First gear after a small DC motor, 3,000 a year. The motor hangs its shaft down through a plate; the shaft is 3.175 mm across and knurled. Taking the lower gear plate as zero, the shaft ends at 32 mm and the heads of the motor's screws come down to 40.3.

The pinion drives an acetal wheel: 60 teeth, module 0.6, 20°, profile shift -0.3, lying at 33 to 37 mm, with 21.9 mm between the axes. That wheel may float a little up and down.

The motor turns at 4,150 rpm both ways for 35 s at a time and gives 20.8 mNm at its current limit. The gears are greased once. Please keep the mesh quiet, and allow for fitting with a hand press.

Twice 21.9 over 0.6, less 60, gives 13 teeth. A shift of +0.3 avoids undercut and matches the wheel. The tip is 9.4 mm and the root 6.7 mm across.

The load is slight: 20.8 / 3.9 = 5.3 N at the teeth. Speed and noise matter more. I use brass, which cuts cleanly and runs well against acetal. It is turned from bar and hobbed.

The bore is 3.15 mm, 0.025 less than the shaft, so it presses on and the knurl holds it. Under the teeth 1.75 mm of brass remains, enough for that light press.

It is 6.5 mm long, from 32 to 38.5 mm. That covers the 4 mm wheel with at least 1 mm to spare at each end, so the wheel can float. It also stays 1.8 mm clear of the screw heads. No hub is needed.

The part in CadQuery (millimetres):

```python
"""Motor pinion. z = 0 is its lower end, which lies 32 mm above the lower gear plate."""

from math import acos, cos, degrees, pi, radians, sin, tan
import cadquery as cq

PINION_TEETH = 13
SHIFT = 0.3
BACKLASH = 0.08
MODULES = (2, 1.25, 1, 1, 0.8, 0.6)
PINION_Z = ((4, 18), (17, 27), (26, 33), (32, 38), (25, 33), (32, 38.5))
MOTOR_PINION_BORE = 3.15


def polar(r, angle):
    return r * cos(radians(angle)), r * sin(radians(angle))


def tip_diameter(stage, teeth):
    return MODULES[stage] * (teeth + 2 + 2 * (SHIFT if teeth == PINION_TEETH else -SHIFT))


def gear_outline(stage, teeth):
    """Involute teeth of 20 degrees, the first one on +x."""
    m, angle, shift = MODULES[stage], radians(20), SHIFT if teeth == PINION_TEETH else -SHIFT
    base, tip = m * teeth / 2 * cos(angle), tip_diameter(stage, teeth) / 2
    root = tip - 2.25 * m
    start = max(base, root)

    def flank(r, side, middle):
        roll = acos(min(base / r, 1))
        half = (pi / 2 + 2 * shift * tan(angle) - BACKLASH / m) / teeth + tan(angle) - angle - tan(roll) + roll
        return polar(r, middle + side * degrees(half))

    pitch = 360 / teeth
    outline = cq.Workplane("XY").moveTo(*flank(root, -1, 0))
    for i in range(teeth):
        middle = i * pitch
        if start > root:
            outline = outline.lineTo(*flank(start, -1, middle))
        outline = (
            outline
            .threePointArc(flank((start + tip) / 2, -1, middle), flank(tip, -1, middle))
            .threePointArc(polar(tip, middle), flank(tip, 1, middle))
            .threePointArc(flank((start + tip) / 2, 1, middle), flank(start, 1, middle))
        )
        if start > root:
            outline = outline.lineTo(*flank(root, 1, middle))
        outline = outline.threePointArc(polar(root, middle + pitch / 2), flank(root, -1, middle + pitch))
    return outline.close()


result = (
    gear_outline(5, PINION_TEETH)
    .extrude(PINION_Z[5][1] - PINION_Z[5][0])
    .faces(">Z")
    .workplane(origin=(0, 0, 0))
    .hole(MOTOR_PINION_BORE)
)
```
